- Lower shell of a toy robot's right arm, with its half of the shoulder axle. 150,000 a year.
- Datum: arm centre on the shoulder axis; hand toward −x, body toward −y, up +z; mm.
- Upper shell meets it at z 0, with Ø3 pins 3.5 long at x −6 and 11.5.
- Body stub: end face at y −11.9; bearings Ø14.3 at y −11.9 to −14.4 and −24.8 to −26.6; Ø20 inside.
- Click wheel: 8.7 square hole, from y −27.1.
- Hand: 14 wide, 13 high, slides 14.2; runners at z ±4.8 to ±6.3, 17.8 wide overall, guide it between the side walls; its knob passes the outer wall at x −57.1 to −33.2, 6.6 high. Click spring 28 × 5 × 1.3 under it at x −40.5.
- Cuff butts at x −61; its lug is 2.6 × 4.4 at x −57.5.
- Beyond 44 from the shoulder: |y| below 12.4, z above −12.5.
- Load: 67 N sideways, 82 from the axis.

The sideways pull gives 5.5 N m at the shoulder, so the axle is as large as its bearings allow: 14 mm outside and 10 mm inside. With the upper half it sees 28 MPa, within what ABS bears. Webs carry its walls on through the shoulder block. A flange of 9.6 mm radius and 3.2 mm thickness sits behind the stub's end wall and keeps the arm on. The axle ends in half of an 8.4 mm square for the click wheel.

The forearm is a trough with 1.8 mm walls, 22 mm wide and 11.5 mm deep. Two unbroken rails carry the hand 0.15 mm clear of its face, and two stepped ribs hold the click spring's ends. A notch in the outer wall forms half of the knob's slot, and a window in the floor takes the cuff's lug. Bored bosses take the upper shell's pins.

Everything opens upward, so it is a simple ABS injection moulding that can be cemented to its upper half. The cone and dish on the shoulder are styling.

The part in build123d (millimetres):

```python
"""Right arm bottom."""

import math
from build123d import *

FRONT, BACK, LEFT, RIGHT, UPPER, LOWER = -1, 1, -1, 1, 1, -1
FAR = 45  # past any wall of a shell
WALL = 2.0
THIN_WALL = 1.8
THICK_WALL = 2.5
RIB = 1.3
DRAFT, SHUT_OFF = 0.6, 3.2  # on walls; on edges where the mould closes steel on steel
PLAY, SLIDE_PLAY, SEAT_PLAY = 0.15, 0.25, 0.1
LEAD = 0.4
DOWEL_D, DOWEL_BOSS_D, DOWEL_REACH = 3.0, 5.8, 3.5
LEAF_LENGTH = 28
LEAF_T = 1.3
LEAF_SPAN = 24
LEAF_FORK = 1.0
BUMP_H = 1.2
PRELOAD = 0.35
NOTCH = 0.5
SHOULDER_Y = 50
STUB_END = 38.1
JOURNAL_R, JOURNAL_FLANGE_R, JOURNAL_FLANGE_T, STUB_RIB_Y = 7, 9.6, 3.2, (23.4, 25.2)
CLICK_WIDTH = 5.6
CLICK_KEY = 4.2
CLICK_SEAT = SHOULDER_Y - STUB_RIB_Y[0] + 2 * SLIDE_PLAY
JOURNAL_END = CLICK_SEAT + CLICK_WIDTH - 0.7
ARM_HALF, ARM_TOP, WRIST_X, ARM_EDGE_R = 11, 11.5, -61, 0.8
BARREL_R, BARREL_HALF, ARM_TAIL = 15, 11.6, [(25.2, 12), (21.5, -11.5)]
CONE_R, CONE_H, CONE_BLEND, DISH_R, DISH_DEPTH = (13, 9.1), 6.3, 1.5, 8.2, 3.3
INTAKE_HALF, INTAKE_STEPS = 9.5, [(18.2, 3.2), (18.9, 6.4), (19.6, 9.5)]
SLOT_X, SLOT_HALF, SLOT_RIM = (-57.1, -33.2), 3.6, (1.4, 0.5)
HOOD_X, HOOD_R, HOOD_Z, HOOD_BLEND, TROUGH_X, TROUGH_R = (-35, -16.8), 5.8, 11.7, 0.6, (-51, -37.5), 3.6
LUG_X = (-58.8, -56.2)
LUG_HALF = 2.2
RAIL_X, RAIL_Y, ARM_DOWEL_X, HAND_LEAF_X = (-60, -16.5), 6.2, (-6, 11.5), -40.5
HAND_HALF, HAND_TOP, HAND_BACK_X, HAND_TRAVEL = 7, 6.5, -17.7, 14.2
GUN_R = 3.1
GUN_PLAY = TROUGH_R - GUN_R
GUN_WEB_X, GUN_WEB_HALF = (-35.2, -21), 1
BASE = (Align.CENTER, Align.CENTER, Align.MIN)


def tan(degrees):
    return math.tan(math.radians(degrees))


def about(centre, half):
    return centre - half, centre + half


def grown(span, by):
    return span[0] - by, span[1] + by


def sided(span, side):
    return tuple(sorted(side * v for v in span))


def block(x, y, z, along="X", draft=DRAFT):
    """A box that narrows along one axis from the first value of that span to the second; a negative draft widens it."""
    spans, k = (x, y, z), "XYZ".index(along)
    start, end = spans[k][::1 if draft >= 0 else -1]
    grow = 2 * abs(end - start) * tan(max(-draft, 0))
    centre = [start if i == k else sum(span) / 2 for i, span in enumerate(spans)]
    units = [Vector(1, 0, 0), Vector(0, 1, 0), Vector(0, 0, 1)] * 2
    first, second = (spans * 2)[k + 1:k + 3]
    with BuildPart() as box:
        with BuildSketch(Plane(centre, x_dir=units[k + 1], z_dir=units[k] * math.copysign(1, end - start))):
            Rectangle(abs(first[1] - first[0]) + grow, abs(second[1] - second[0]) + grow)
        extrude(amount=abs(end - start), taper=abs(draft))
    return box.part


def rib(x, y, z, along="X"):
    """A rib, sized at its tip, that widens toward its root."""
    return block(x, y, z, along, -DRAFT)


def peg(plane, d, length, draft=DRAFT):
    """A round pin that stands on the plane, and widens by the draft."""
    with BuildPart(plane) as pin:
        if draft:
            Cone(d / 2, d / 2 + length * tan(draft), length, align=BASE)
        else:
            Cylinder(d / 2, length, align=BASE)
    return pin.part


def dowel(plane, d, length=FAR, draft=DRAFT, lead=LEAD):
    """A pin whose narrow end is chamfered."""
    with BuildPart() as pin:
        add(peg(plane, d, length, draft))
        chamfer(pin.edges().filter_by(GeomType.CIRCLE).sort_by(SortBy.RADIUS)[0], lead)
    return pin.part


def dowel_hole(plane, depth):
    """Countersunk; the plane lies on its mouth, looking in."""
    d = DOWEL_D + 2 * PLAY
    with BuildPart() as hole:
        add(peg(plane.offset(-1), d, depth + 1, -DRAFT))
        add(peg(plane.offset(-SEAT_PLAY), d + 2 * (LEAD + SEAT_PLAY), 2 * LEAD, -45))
    return hole.part


def drum_y(x, z, r, y):
    return peg(Plane((x, y[0], z), x_dir=(0, 0, -1), z_dir=(0, 1, 0)), 2 * r, y[1] - y[0], 0)


LEAF_REACH = LEAF_T + BUMP_H - PRELOAD - NOTCH
HAND_MID = HAND_TOP - HAND_HALF * tan(DRAFT)
HAND_LEAF = Plane((HAND_LEAF_X, 0, -HAND_MID - LEAF_REACH))


def leaf_seats(leaf, depth):
    """Two stepped ribs that carry the ends of a click spring and stand in its forks."""
    fork, end = LEAF_LENGTH / 2 - LEAF_FORK + SEAT_PLAY, LEAF_LENGTH / 2 + 0.6
    with BuildPart() as seats:
        for s in (-1, 1):
            add(rib(sided((LEAF_SPAN / 2, end), s), about(0, RIB / 2), (LEAF_T, -depth), "Z"))
        add(block(about(0, fork), about(0, RIB), (0, 2 * LEAF_T), "Z", 0), mode=Mode.SUBTRACT)
    return leaf.location * seats.part


def arm_slab(side, y, x=(-99, 99), past=0, top=FAR):
    """One side of the arm's seam between two faces, with their draft."""
    return block(x, y, (-side * past, side * top), "Z")


def barrel(side, inset=0):
    """The shoulder block: a drum with a tapering tail."""
    past = 0.5 if inset else 0
    with BuildPart() as form:
        with BuildSketch(Plane.XZ):
            corners = [(x - inset, z - math.copysign(inset, z)) for x, z in ARM_TAIL]
            touches = [math.atan2(z, x) + math.copysign(math.acos((BARREL_R - inset) / math.hypot(x, z)), z) for x, z in corners]
            upper, lower = [((BARREL_R - inset) * math.cos(a), (BARREL_R - inset) * math.sin(a)) for a in touches]
            with BuildLine():
                ThreePointArc(upper, (inset - BARREL_R, 0), lower)
                Polyline(lower, *corners[::-1], upper)
            make_face()
        extrude(amount=FAR / 2, both=True)
        add(arm_slab(side, about(0, BARREL_HALF - inset), (-FAR, INTAKE_STEPS[0][0] - inset if inset else FAR), past), mode=Mode.INTERSECT)
        if not inset:
            fillet(form.edges().filter_by(lambda e: abs(e.center().Z) > 0.1 and (abs(e.center().Y) > 1 or e.center().X > BARREL_R)), 0.5)
    return form.part


def hood(inset=0):
    """The cowl that the gun draws back under."""
    r, centre = HOOD_R - inset, HOOD_X[1] - HOOD_R
    with BuildPart() as cowl:
        with BuildSketch(Plane.XY.offset(HOOD_Z - 0.3)):
            with BuildLine():
                end = CenterArc((centre, 0), r, 0, 90)
                Polyline(end @ 1, (TROUGH_X[1], r), (TROUGH_X[1], 0), end @ 0)
            make_face()
        revolve(axis=Axis((0, 0, HOOD_Z - 0.3), (1, 0, 0)), revolution_arc=180)
        if inset:
            extrude(cowl.faces().sort_by(Axis.Z)[0], amount=HOOD_Z - HAND_TOP, taper=-1)
        else:
            add(arm_slab(UPPER, about(0, FAR), (HOOD_X[0], 0)), mode=Mode.INTERSECT)
    return cowl.part


def trough(grow=0):
    return peg(Plane((TROUGH_X[0] - grow, 0, HOOD_Z), x_dir=(0, 0, 1), z_dir=(1, 0, 0)), 2 * (TROUGH_R + grow), HOOD_X[0] - TROUGH_X[0] + grow, 0)


def web_slot(grow=0):
    """In the floor of the trough, for the web under the gun"""
    span = (GUN_WEB_X[0] - HAND_TRAVEL - GUN_PLAY - grow, HOOD_X[0] - 1)
    return block(span, about(0, GUN_WEB_HALF + GUN_PLAY + grow), (HOOD_Z - TROUGH_R + LEAD + 2 * grow, HAND_TOP - 1), "Z", -SHUT_OFF)


def dish(grow=0):
    radius = (DISH_R ** 2 + DISH_DEPTH ** 2) / (2 * DISH_DEPTH)
    with BuildPart() as bowl:
        with Locations((0, -BARREL_HALF - CONE_H + DISH_DEPTH - radius, 0)):
            Sphere(radius + grow, rotation=(0, 0, -90))
    return bowl.part


def intake(side, grow=0):
    """The stepped mouth in the tail of the shoulder."""
    with BuildPart() as mouth:
        for x, z in INTAKE_STEPS:
            add(block((x - grow, ARM_TAIL[0][0] + 1), about(0, INTAKE_HALF + grow), (-side, side * (z + grow)), "Z"))
    return mouth.part


def knob_slot(side, grow=0, out=1):
    with BuildPart() as slot:
        add(arm_slab(side, (-ARM_HALF - out, 1.2 * THIN_WALL - ARM_HALF), grown(SLOT_X, grow + SLOT_HALF * tan(DRAFT)), 0.5, SLOT_HALF + grow))
        fillet(slot.faces().sort_by(Axis.Z)[::side][-1].edges().filter_by(Axis.Y), ARM_EDGE_R + grow)
    return slot.part


def lug_window(side, grow=0):
    return block(grown(LUG_X, PLAY + grow), about(0, LUG_HALF + PLAY + grow), (side * (ARM_TOP - 2 * WALL), side * (ARM_TOP + 0.3)), "Z", 0)


def arm_room(side, grow=0):
    wall = THIN_WALL - grow
    with BuildPart() as room:
        add(arm_slab(side, about(0, ARM_HALF - wall), (WRIST_X - 1, 0), 0.5, ARM_TOP - wall))
        add(barrel(side, wall + SEAT_PLAY))
        if side == UPPER:
            add(trough(RIB - grow), mode=Mode.SUBTRACT)
            add([hood(wall), web_slot(grow)])
        add(peg(Plane((0, wall - BARREL_HALF + 1, 0), z_dir=(0, -1, 0)), 2 * (CONE_R[0] - 0.8 - wall / 2), CONE_H, -20)
            & arm_slab(side, (-BARREL_HALF - CONE_H + DISH_DEPTH + 1.4 - grow, 0), past=0.5))
        add(drum_y(0, 0, JOURNAL_R - WALL + grow, (0, FAR)) & arm_slab(side, (1, CLICK_SEAT - wall), past=0.5))
        add(arm_slab(side, (2, JOURNAL_END - wall), about(0, CLICK_KEY - wall), 0.5, CLICK_KEY - wall))
    return room.part


def journal(side):
    """Half of the shoulder's axle, with its flange and the square for the click wheel"""
    flange = SHOULDER_Y - STUB_END + THICK_WALL + SLIDE_PLAY
    with BuildPart() as axle:
        add(drum_y(0, 0, JOURNAL_R, (0, FAR)) & arm_slab(side, (ARM_HALF - 1, CLICK_SEAT)))
        add(drum_y(0, 0, JOURNAL_FLANGE_R, (0, FAR)) & arm_slab(side, (flange, flange + JOURNAL_FLANGE_T)))
        add(arm_slab(side, (CLICK_SEAT - 1, JOURNAL_END), about(0, CLICK_KEY), top=CLICK_KEY))
        chamfer(axle.faces().sort_by(Axis.Y)[-1].edges().filter_by(lambda e: abs(e.center().Z) > 1), LEAD)
    return axle.part


def arm_half(side):
    """The upper or lower shell of the left arm."""
    with BuildPart() as forearm:
        add(arm_slab(side, about(0, ARM_HALF), (WRIST_X, 0), top=ARM_TOP))
        fillet(forearm.edges().filter_by(Axis.X).filter_by(lambda e: abs(e.center().Z) > 1), ARM_EDGE_R)
        if side == UPPER:
            add(hood())
            fillet(forearm.faces().filter_by(lambda f: f.inner_wires())[0].inner_wires()[0].edges().filter_by(lambda e: e.center().X > HOOD_X[0] + 1), HOOD_BLEND)
    with BuildPart() as styling:
        with BuildSketch() as cone:
            foot, top = -BARREL_HALF, -BARREL_HALF - CONE_H
            Polygon((0, foot + 0.5), (0, top), (CONE_R[1], top), (CONE_R[0] + 0.1, foot + 0.2), (BARREL_R - 0.8, foot + 0.3), (BARREL_R - 0.8, foot + 0.5), align=None)
            fillet(cone.vertices().filter_by(lambda v: abs(v.X - CONE_R[0]) < 0.2), CONE_BLEND)
            fillet(cone.vertices().filter_by(lambda v: abs(v.X - CONE_R[1]) < 0.01), ARM_EDGE_R)
        revolve(axis=Axis.Y)
        add(knob_slot(side, *SLOT_RIM))
        add(arm_slab(side, (-BARREL_HALF - CONE_H + 0.05, 0)), mode=Mode.INTERSECT)
    with BuildPart() as fittings:
        for s in (LEFT, RIGHT):  # unbroken rails for the hand, which follow its draft
            add(rib(RAIL_X, about(s * RAIL_Y, RIB / 2), (side * (HAND_TOP - 1), side * (ARM_TOP - 1)), "Z"))
        add(hand_slab(about(0, HAND_TOP + PLAY), (-99, 0)), mode=Mode.SUBTRACT)
        for s in (FRONT, BACK):  # webs that carry the journal's walls through the shoulder block
            web = sided((JOURNAL_R - WALL + SEAT_PLAY * 2, JOURNAL_R - SLIDE_PLAY), s)
            add(rib(web, (THICK_WALL + 1 - BARREL_HALF, BARREL_HALF), (0, side * BARREL_R), "Z") & barrel(side, THIN_WALL / 2))
        for x in ARM_DOWEL_X:
            pin = dowel(Plane((x, 0, -DOWEL_REACH)), DOWEL_D) if side == UPPER else peg(Plane((x, 0, 0), z_dir=(0, 0, -1)), DOWEL_BOSS_D, FAR)
            walls = barrel(side, THIN_WALL / 2) + arm_slab(side, about(0, ARM_HALF - 1), (WRIST_X, BARREL_R), FAR / 4, ARM_TOP - 1)
            add(pin & walls)
        if side == LOWER:
            add(leaf_seats(HAND_LEAF, ARM_TOP - 1 + HAND_LEAF.origin.Z))
    with BuildPart() as shell:
        add([forearm.part, barrel(side), styling.part, journal(side)])
        if side == UPPER:
            add(trough(), mode=Mode.SUBTRACT)
        add(arm_room(side), mode=Mode.SUBTRACT)
        add([dish(), intake(side), knob_slot(side), lug_window(side)], mode=Mode.SUBTRACT)
        add(fittings.part)
        if side == LOWER:
            add([dowel_hole(Plane((x, 0, 0), z_dir=(0, 0, -1)), ARM_TOP - WALL) for x in ARM_DOWEL_X], mode=Mode.SUBTRACT)
    return shell.part


def hand_slab(z, x=(-99, HAND_BACK_X), end=-FAR):
    """Between two faces of the hand, with their draft toward its outer side."""
    return block(x, (HAND_HALF, end), z, "Y")


with BuildPart() as shell:
    add(arm_half(LOWER).mirror(Plane.XZ))

result = shell.part
```
